This is the visible upper body of a pool robot, and the robot is lifted by it: 150 N at the handle's middle, upward or toward the nose.

Datum: the tracks' underside, midway between the axles; y runs to the tail. Six chassis posts end at height 126, for 4.2 mm screws, at (±122, -80), (±126, -2) and (±96, 159). Deck and lid fill an opening up to 277 mm wide, from y -156 to 174, all but the 30 mm behind the handle, where the fingers reach in; the lid must find its stop in the opening when shut. The handle crosses at y -168, its top at 205. A separate grip, 222 x 21 mm, closes it from below. The grip's floor is at 192, with 2.5 mm cross walls at x ±55, ±82 and ±97 and screws at ±70, in bosses 8 mm across that end at 194.5.

The nose shell takes all ahead of a line from y -127, height 128, leaning 40 degrees forward. Keep 62 mm from the wheel axes (y ±155, height 60) over the tracks, whose treads run at 61.5 once stretched on their wheels. Between the tracks, out to x ±152.5, the chassis's hoods reach 54.5 mm from the same axes. At the tail the skirt leaves room for the charge port, 46 mm wide at its top, at height 136, and 52 at height 70. Full sun, pool water, 100,000 a year.

Sun and sight call for ASA, which keeps its colour, and at this volume skin, handle and seats come from one mould. The general wall is 3.4 mm.

The handle decides the rest. 150 N on a 222 mm span bends it by 4.2 N m with its ends held and 8.3 with them free, too much for a bare skin. Three 2 mm ribs stand on the grip's floor, notched for its six cross walls, so bar and grip bend as one box. A 2.5 mm brace under each shoulder runs back to the front screw well, and a gusset ties that well to the skirt. I expect about 20 MPa and 11.5 mm of give, to be tested.

Wells reach down to the six posts, with their screws hidden under deck and lid. A ledge 3.2 mm below the opening's edge runs under the lid's rim and stops it. The skirt is cut to 63.5 mm arcs over the tracks, which leaves 2 mm to the running treads; arcs of 62 mm would leave only 0.5 mm, which moulding tolerances can use up. I ask the nose shell's designer for the same 63.5 mm over the front wheels, so that its edge clears the treads as well and meets the frame's.

The model, in build123d:

```python
"""Upper frame."""

import math
from functools import cache
from itertools import accumulate
from build123d import *

WALL = 2.5
THICK = 3
THIN = 2
DRAFT, DEEP_DRAFT = 1, 0.6
GAP = 0.3
SIDES = (1, -1)  # left, right
ENDS = (-1, 1)  # nose, tail
SCREWS = {2.2: (1.7, 1.9, 2.5, 4.6), 2.9: (2.3, 2.5, 3.2, 6), 3.5: (2.7, 3, 3.9, 7.2), 4.2: (3.3, 3.6, 4.6, 8.6), 5.5: (4.3, 4.7, 6, 12)}
PILOT, STIFF_PILOT, CLEAR, BOSS = ({d: row[k] for d, row in SCREWS.items()} for k in range(4))
AXLE_Y, AXLE_Z = 155, 60
TREAD_R = 60
BELT_STRETCH = 1.5  # the wheels stretch the fitted track, so its treads run this much further out
HOOD_R = 54.5
HOOD_X = 152.5
POST_Z = 126
TOWERS = [(side * x, y) for x, y in ((122, -80), (126, -2)) for side in SIDES]
ARCH_Y = 159
FRAME_POSTS = TOWERS + [(side * 96, ARCH_Y) for side in SIDES]
CROWN_Z, CROWN_Y, CROWN_R = 214.2, -10, 725
CAMBER, CAMBER_Y, CAMBER_R, CAMBER_X = 16.7, 40, 1150, 138
FRAME_FOOT_Z, FRAME_WAIST_Z, FRAME_WALL = 85, 155, 3.4
FRAME_ROWS = [
    ((0, -240), (0, -232), (0, -226, 197.5), 8),
    ((90, -240), (86, -232), (82, -226, 195), 8),
    ((148, -234), (139, -227), (133, -221, 191.5), 10),
    ((167, -210), (157, -206), (149, -202, 190), 11),
    ((171, -175), (160.5, -175), (152, -175, 193), 12),
    ((172.5, -120), (162.3, -120), (155.5, -120, 197), 13),
    ((173, -50), (162.5, -50), (156.5, -50, 197.5), 13),
    ((173, 20), (162.5, 20), (157, 20, 194.5), 13),
    ((172, 85), (162, 85), (157, 85, 189), 12),
    ((168, 130), (159.5, 128), (156, 126, 185.5), 9.5),
    ((164, 161), (155.6, 155.5), (152, 152, 184), 5),
    ((156, 182), (147, 173.5), (143, 168, 185), 3.5),
    ((137, 193.5), (130, 184), (127, 177.5, 187), 4),
    ((100, 197), (96, 189), (94, 180.5, 189.5), 4),
    ((50, 199.5), (48, 191.3), (47, 182, 192), 4),
    ((0, 200), (0, 192), (0, 182.5, 192.5), 4),
]
SCOOP = {8: 0.75, 9: 0, 10: 0.3}  # rows whose shoulder is pared flat, and what is left of its round
OPENING = [(0, -156, 0.6), (55, -155.6, 0.6), (94, -153.8, 0.6), (112, -148, 0.6), (121, -135, 0.6), (125.3, -117, 1.5), (131, -83, 5), (136, -38, 5), (138.5, 13, 5), (137.3, 69, 5), (133.5, 122, 4), (130.5, 145, 3), (124, 159, 4), (110, 167, 5), (85, 171, 5), (42, 173.5, 5), (0, 174, 5)]
HANDLE_Z, HANDLE_R, LEDGE_DROP = 205, 2250, 3.2
SKIRT_Z, SKIRT_STEP, BRIM, BRIM_LEAN = 125, (102, 1.4), (-126.7, 128), 40
VENTS = [(101, -172, 0), (137.2, -82, 90), (142.8, 31, 90), (132.2, 152, 90)]
GRIP_Y, GRIP_Z, GRIP, GRIP_SCREWS, GRIP_BOSS = -168, 190, (222, 21, 5), (-70, 70), (8, 4.5)
HANDLE_RIBS, HANDLE_RIB_PITCH = 3, 6.5
GRIP_KEYS, KEY_PLAY = [(side * x, 0) for x in (55, 82, 97) for side in SIDES], 0.15  # cross walls in notches of the ribs make bar and grip one beam
BRACE_X, BRACE_Y, BRACE_Z, GUSSET_X = 128.5, (-164, -76), 180, (124, 164)  # ribs from the handle's ends to the front screw wells, and from these to the skirt
PORT_WIDTH = 46
PORT_TOP = 136
PORT_BACK = 186


def slope(degrees):
    return math.tan(math.radians(degrees))


def polar(radius, degrees, x=0, y=0):
    return x + radius * math.cos(math.radians(degrees)), y + radius * math.sin(math.radians(degrees))


def Post(d, root, tip, draft=DRAFT, mode=Mode.ADD):
    """A drafted round along z, d across at its tip."""
    height = abs(tip - root)
    base = Plane((0, 0, root), (1, 0, 0), (0, 0, tip - root))
    return BasePartObject(Solid.make_cone(d / 2 + height * slope(draft), d / 2, height, base) if draft else Solid.make_cylinder(d / 2, height, base), mode=mode)


def Bore(d, start, end, mode=Mode.SUBTRACT):
    """A straight hole along z."""
    return BasePartObject(Solid.make_cylinder(d / 2, abs(end - start), Plane.XY.offset(min(start, end))), mode=mode)


def Cored(d, mouth, end, mode=Mode.SUBTRACT):
    """A hole along z that narrows from its mouth, as its core pin does."""
    return Post(d - 2 * abs(end - mouth) * slope(DEEP_DRAFT), mouth, end, DEEP_DRAFT, mode)


def oblong(width, height, radius, z=0, x=0, y=0):
    """A rounded rectangle, or a slot if the radius is half its height."""
    outline = Face.make_rect(width, height)
    if radius >= height / 2:
        r, end = height / 2, (width - height) / 2
        outline = Face(Wire([edge for s in SIDES for edge in (Edge.make_line((-s * end, -s * r), (s * end, -s * r)), Edge.make_three_point_arc((s * end, -s * r), (s * (end + r), 0), (s * end, s * r)))]))
    elif radius:
        outline = outline.fillet_2d(radius, outline.vertices())
    return Pos(x, y, z) * outline


def blend(*faces, ruled=True):
    """A loft through the faces; its flat sides become true planes."""
    body = Solid.make_loft([face.outer_wire() for face in faces], ruled)
    flat = lambda face: ruled and face.geom_type == GeomType.BSPLINE and len(face.edges()) == 4 and face.is_planar
    return Solid(Shell([Face(Wire.make_polygon([edge @ 0 for edge in face.outer_wire().order_edges()])) if flat(face) else face for face in body.faces()])).fix()


def Pad(width, height, radius, root, tip, draft=DRAFT, mode=Mode.ADD):
    """A drafted block along z, with its size and corner radius given at the root."""
    less = abs(tip - root) * slope(draft)
    corner = max(radius - less, 0.2) if radius else 0
    return BasePartObject(blend(oblong(width, height, radius, root), oblong(width - 2 * less, height - 2 * less, corner, tip)), mode=mode)


def across(points, x0, x1):
    """A (y, z) polygon, drawn out along x."""
    return Solid.extrude(Face(Wire.make_polygon([(x0, y, z) for y, z in points])), (x1 - x0, 0, 0))


def mirrored(points):
    """The whole of an outline from its half on the positive side."""
    return [*points, *[(-u, v) for u, v in reversed(points) if u]]


def spacing(points):
    return [0, *accumulate(math.dist(a[:2], b[:2]) for a, b in zip(points, points[1:]))]


def inset(points, by, drop=0):
    """The outline moved inward in plan and lowered."""
    points, moved = [Vector(*p) for p in points], []
    for k, point in enumerate(points):
        if 0 < k < len(points) - 1:
            before, after = point - points[k - 1], points[k + 1] - point
            along = before / before.length**2 + after / after.length**2
        else:
            along = Vector(-1 if k else 1, 0)
        step = by[k] if isinstance(by, list) else by
        moved.append(tuple(point + Vector(-along.Y, along.X).normalized() * step - Vector(0, 0, drop)))
    return moved


def rail(points, steps):
    return Edge.make_spline([Vector(*p) for p in points], [(1, 0, 0), (-1, 0, 0)], parameters=steps, scale=False)


def skin(bands, capped=False):
    """A solid from bands of rails, ruled between two and smooth through more. It closes on itself, or by a flat cap at each end."""
    faces = [Face.make_surface_from_curves(*band) if len(band) == 2 else Shell.make_loft([Wire([e]) for e in band]).face() for band in bands]
    faces += [face.mirror(Plane.YZ) for face in faces]
    if capped:
        faces += [Face(Wire([edge, edge.mirror(Plane.YZ)])) for edge in (bands[0][0], bands[-1][-1])]
    return Solid(Shell(faces)).fix()


def chain(*rails):
    return [list(pair) for pair in zip(rails, rails[1:])]


def crown_z(x, y):
    t = x / CAMBER_X
    return CROWN_Z - (y - CROWN_Y) ** 2 / (2 * CROWN_R) - (CAMBER - (y - CAMBER_Y) ** 2 / (2 * CAMBER_R)) * (0.65 * t**2 + 0.35 * t**4)


def opening_rail(by=0, drop=0, z=None):
    """The edge of the frame's opening: on the crown, and rising to the handle at the nose."""
    edge = [(x, y, max(crown_z(x, y) - GAP, HANDLE_Z - x**2 / (2 * HANDLE_R) if y < -100 else 0)) for x, y, _ in OPENING]
    return rail([(x, y, height if z is None else z) for x, y, height in inset(edge, by, drop)], spacing(edge))


def frame_bands(depth):
    """Skirt, shoulder and top of the upper frame, so deep under its outside."""
    steps = spacing([row[1] for row in FRAME_ROWS])
    foot = inset([(*row[0], FRAME_FOOT_Z) for row in FRAME_ROWS], depth)
    waist = inset([(*row[1], FRAME_WAIST_Z) for row in FRAME_ROWS], depth)
    corner = inset([row[2] for row in FRAME_ROWS], depth * 0.85, depth)
    radii = [row[3] - 0.7 * depth for row in FRAME_ROWS]
    top = [Vector(x, y, z + 0.13 * r) for (x, y, z), r in zip(inset(corner, radii), radii)]
    start = [Vector(c) + (Vector(w) - Vector(c)).normalized() * r for c, w, r in zip(corner, waist, radii)]
    crest = [(a + b) / 2 + (Vector(c) - (a + b) / 2) * SCOOP.get(k, 1) for k, (a, c, b) in enumerate(zip(start, corner, top))]
    shoulder = [rail([a * (1 - t) ** 2 + c * 2 * t * (1 - t) + b * t**2 for a, c, b in zip(start, crest, top)], steps) for t in (0, 0.25, 0.5, 0.75, 1)]
    return [*chain(rail(foot, steps), rail(waist, steps), shoulder[0]), shoulder]


def brim(back=0):
    """All that lies ahead of the frame's slanted front edge."""
    y, z = BRIM[0] + back, BRIM[1]
    return across([(y, 60), (y, z), (y - 100 * slope(BRIM_LEAN), z + 100), (-280, z + 100), (-280, 60)], -220, 220)


def track_room():
    """The room that hoods and tracks take under the frame's and the nose shell's lower edges. The arch over the rear wheel ends in a step."""
    clear, (step, rise) = TREAD_R + BELT_STRETCH + 2, SKIRT_STEP
    with BuildPart() as room:
        with BuildSketch(Plane.YZ):
            with Locations((0, AXLE_Z)):
                SlotCenterToCenter(2 * AXLE_Y, 2 * (HOOD_R + GAP))
        extrude(amount=200, both=True)
        with BuildSketch(Plane.YZ.offset(HOOD_X + GAP)):
            with BuildLine():
                arches = [(-112, SKIRT_Z), (step, SKIRT_Z + rise)]
                for end, arch in zip(ENDS, arches):
                    low, high = (end * (AXLE_Y + clear), AXLE_Z), polar(clear, 90 - 4 * end, end * AXLE_Y, AXLE_Z)
                    Polyline((0, 40), (low[0], 40), low)
                    RadiusArc(low, high, -end * clear)
                    RadiusArc(high, arch, -end * 360)
                Polyline(arches[0], (step - 0.3, SKIRT_Z), arches[1])
            make_face()
        side = extrude(amount=40, dir=(1, 0, 0))
        mirror(side, Plane.YZ)
    return room.part


def frame_shell():
    outer, inner = frame_bands(0), frame_bands(FRAME_WALL)
    ledge = [width for _, _, width in OPENING]
    rim = [opening_rail(0), opening_rail(0.1, LEDGE_DROP), opening_rail(ledge, LEDGE_DROP), opening_rail(ledge, LEDGE_DROP + WALL), opening_rail(-WALL, LEDGE_DROP + WALL), opening_rail(-WALL - 0.1, FRAME_WALL + 0.3)]
    return skin([*outer, *chain(outer[-1][-1], *rim, inner[-1][-1]), *inner, [inner[0][0], outer[0][0]]])


def under_frame():
    """All that lies under the middle of the frame's wall and of its ledge."""
    bands, ledge, drop = frame_bands(FRAME_WALL / 2), [width + 3 for _, _, width in OPENING], LEDGE_DROP + WALL / 2
    rim = [opening_rail(-WALL / 2, FRAME_WALL / 2), opening_rail(-WALL / 2, drop), opening_rail(ledge, drop), opening_rail([width + 2 for width in ledge], z=POST_Z - 10)]
    return skin([*bands, *chain(bands[-1][-1], *rim)], capped=True)


def port_notch(grow=0, draft=0):
    """The charge port's outline, drawn through the tail."""
    faces = []
    for y in (175, 215):
        more = grow - (y - PORT_BACK) * slope(draft)
        with BuildSketch(Plane.XZ.offset(-y)) as outline:
            Polygon(*mirrored([(PORT_WIDTH / 2 + 3 + more, 70), (PORT_WIDTH / 2 + more, PORT_TOP + more)]), align=None)
            fillet(outline.vertices().group_by(Axis.Y)[-1], 6 + more)
        faces.append(outline.sketch.face())
    return blend(*faces)


def ledge_z(x, y):
    """Height of the pad round one of the frame's screw wells."""
    return round(crown_z(abs(x) + 9, y + math.copysign(9, y)) - LEDGE_DROP - 1)


def frame_ribs():
    """Ribs that stand on the grip's floor, bosses that stand on the grip's own, and the braces under the shoulders."""
    boss_d, boss_top = GRIP_BOSS[0], GRIP_Z + GRIP_BOSS[1]
    with BuildPart() as ribs:
        with Locations((0, GRIP_Y)):
            with GridLocations(0, HANDLE_RIB_PITCH, 1, HANDLE_RIBS):
                Pad(GRIP[0] - 10, THIN, 0, HANDLE_Z, GRIP_Z + THIN, DEEP_DRAFT)
            with Locations(*GRIP_KEYS):
                Pad(WALL + 2 * KEY_PLAY, GRIP[1], 0, GRIP_Z + THIN, GRIP_Z + GRIP[2] + KEY_PLAY, mode=Mode.SUBTRACT)
            with Locations(*[(x, 0) for x in GRIP_SCREWS]):
                Post(boss_d + 2 * GAP, GRIP_Z, boss_top, mode=Mode.SUBTRACT)
                Post(BOSS[2.2], HANDLE_Z, boss_top)
        with Locations(*[(side * BRACE_X, sum(BRACE_Y) / 2) for side in SIDES]):
            Pad(WALL, BRACE_Y[1] - BRACE_Y[0], 0, HANDLE_Z, BRACE_Z, DEEP_DRAFT)
        with Locations(*[(side * sum(GUSSET_X) / 2, BRACE_Y[1]) for side in SIDES]):
            Pad(GUSSET_X[1] - GUSSET_X[0], THIN, 0, HANDLE_Z, BRACE_Z, DEEP_DRAFT)
        add(under_frame(), mode=Mode.INTERSECT)
    return ribs.part


@cache
def make_upper_frame():
    with BuildPart() as bosses:  # screw wells under deck and lid
        for x, y in FRAME_POSTS:
            top, tail = ledge_z(x, y), y == ARCH_Y
            with Locations((x, y + 4) if tail else (x + math.copysign(5, x), y)):
                Pad(*((19, 12) if tail else (13, 19)), 1, top - WALL, top)
            with Locations((x, y)):
                Post(13, top, POST_Z, DEEP_DRAFT)
    with BuildPart() as holes:
        with Locations(*FRAME_POSTS):
            Post(9, 205, POST_Z + THICK, DEEP_DRAFT)
            Bore(CLEAR[4.2], POST_Z, POST_Z + THICK, Mode.ADD)
        with Locations(*[(x, GRIP_Y) for x in GRIP_SCREWS]):
            Cored(PILOT[2.2], GRIP_Z + GRIP_BOSS[1], GRIP_Z + 10, Mode.ADD)
        with Locations(*[Pos(side * x, y) * Rot(0, 0, turn) for x, y, turn in VENTS for side in SIDES]):
            Pad(4.4, 1.6, 0, 210, 180, 0)
    with BuildPart() as frame:
        add(frame_shell())
        add(brim(), mode=Mode.SUBTRACT)
        fillet(frame.faces().filter_by(GeomType.PLANE).sort_by(Axis.Z)[-1].edges().sort_by(Axis.Z)[-2:], 1)
        add([track_room(), port_notch(GAP)], mode=Mode.SUBTRACT)
        add(bosses.part)
        add(frame_ribs())
        add(holes.part, mode=Mode.SUBTRACT)
    return frame.part


result = make_upper_frame()
```
